- Closes a window in a hopper's 3 mm stainless side wall, from inside, and carries one end of the floor chain's idler shaft. Hands must not reach the chain.
- Datum: the idler's axis; x to the rear along the floor, z square to it.
- Window corners: (173, -85), (-5, 114), (-82, 121), (-113, 33), (-120, -80); open below.
- The floor sheet starts at x = 75, its underside at z = 45. The front wall's underside runs from (-10, 119) to (99, 95). A floor rib starts at x = 260.
- Bearing: oval flange, two M12 bolts at (53, -37) and (-53, 37). It must move from 5 mm behind the datum to 34 mm ahead. A screw outside the wall holds it forward.
- Jam load: 11 kN rearward.
- On the left side, a cable grommet for a 15 mm hole sits at (-45, 90).
- Acid feed juice. 300 a year.

Bearing carrier and guard are one plate here, which saves a separate cover for the window. It is laser-cut from 10 mm 304, like the wall it is welded to, so feed juice finds no second metal at the weld. The bearing's iron housing and zinc-plated bolts do differ, and will rust first.

The bearing sits inside the wall and its tension screw outside, so a jam tries to bend the plate out of its plane. At 10 mm it has (10/3)² = 11 times the bending strength of the wall sheet. The jam case is still to be tested.

Two slots, 13.5 mm wide, run along the floor's direction and let the bolts travel 42 mm: 7 back and 35 forward. The shaft needs no hole, since it ends inside. But by themselves the slots leave a way in for fingers: beside the bearing up to 31 mm of a slot lies open, and the chain runs 66 mm behind the plate's outer face, where ISO 13857 asks for 120 mm. So a cover that moves with the bearing is asked of the idler shaft's designer: a six-sided sheet of 2 mm stainless between flange and plate, with its corners at (-108, 25), (-108, 50), (2, 50), (108, -25), (108, -50) and (-2, -50) from the shaft's centre. Both bolts pass through it, so it can't turn when they are slackened, and a 45 mm hole in its middle clears the shaft's end. A slot reaches at most 42 + 6.75 = 49 mm from its bolt and the cover 55 mm, so both slots stay shut over the whole travel. The bearing then sits 2 mm further in, and its bolts must grow from 55 to 60 mm. Without this cover the plate doesn't keep hands from the chain, and the floor must not run.

The outline fills the window, but for the last 13 mm at its lower front corner. It steps down at x = 65 to pass 4 mm under the floor sheet, and ends at x = 235, ahead of the rib. The grommet's hole is cut in the same pass; on the right plate, which passes no cable, it still needs a plug.

CAD program (CadQuery, mm):

```python
"""Take-up plate. Carries the idler bearing, and closes the wall's window. The brief's x is y here; x runs through the plate, from the middle of its thickness"""

import math
import cadquery as cq

LEFT, RIGHT = 1, -1
SIDES = (LEFT, RIGHT)
CLEAR = {3: 3.4, 4: 4.5, 5: 5.5, 6: 6.6, 8: 9, 10: 11, 12: 13.5, 14: 15.5}  # clearance holes
PITCH = 38.1
FLOOR_TEETH = 10
CHAIN_R = PITCH / 2 / math.sin(math.pi / FLOOR_TEETH)
LINK_H = 18
STRIP_T = 5
FLOOR_T, FLOOR_FROM = 3, 75
FLOOR_TOP = CHAIN_R - LINK_H / 2 - STRIP_T
TAKE_UP_T = 10
TAKE_UP_TRAVEL = 42
TAKE_UP_BACK = 7
IDLER_SPAN = 130
IDLER_LEAN = 35


def sin(a): return math.sin(math.radians(a))


def cos(a): return math.cos(math.radians(a))


def polar(r, a, centre=(0, 0)):
    return centre[0] + r * cos(a), centre[1] + r * sin(a)


STOP_WAY = (-45, 90)
GROMMET_HOLE = 15

under_floor, step = FLOOR_TOP - FLOOR_T - 4, FLOOR_FROM - 10
idler_bolts = [polar(side * IDLER_SPAN / 2, -IDLER_LEAN, (TAKE_UP_BACK - TAKE_UP_TRAVEL / 2, 0)) for side in SIDES]

take_up = (
    cq.Workplane("YZ")
    .workplane(offset=-TAKE_UP_T / 2)
    .polyline([(-140, -62), (-60, -82), (235, -82), (235, under_floor), (step, under_floor), (step, 94),
        (-10, 115), (-100, 124), (-140, 40)])
    .close()
    .extrude(TAKE_UP_T)
)
take_up = take_up.edges("|X").filter(lambda e: abs(e.Center().y - step) > 0.01).fillet(10)
take_up = take_up.edges("|X").filter(lambda e: abs(e.Center().y - step) < 0.01).fillet(4)

plane = cq.Workplane("YZ").workplane(offset=-TAKE_UP_T)
take_up = take_up.cut(plane.center(*STOP_WAY).circle(GROMMET_HOLE / 2).extrude(2 * TAKE_UP_T))
# open to fingers until the bearing gets its loose cover, which moves with the bolts
take_up = take_up.cut(
    plane.pushPoints(idler_bolts).slot2D(TAKE_UP_TRAVEL + CLEAR[12], CLEAR[12]).extrude(2 * TAKE_UP_T)
)

result = take_up
```
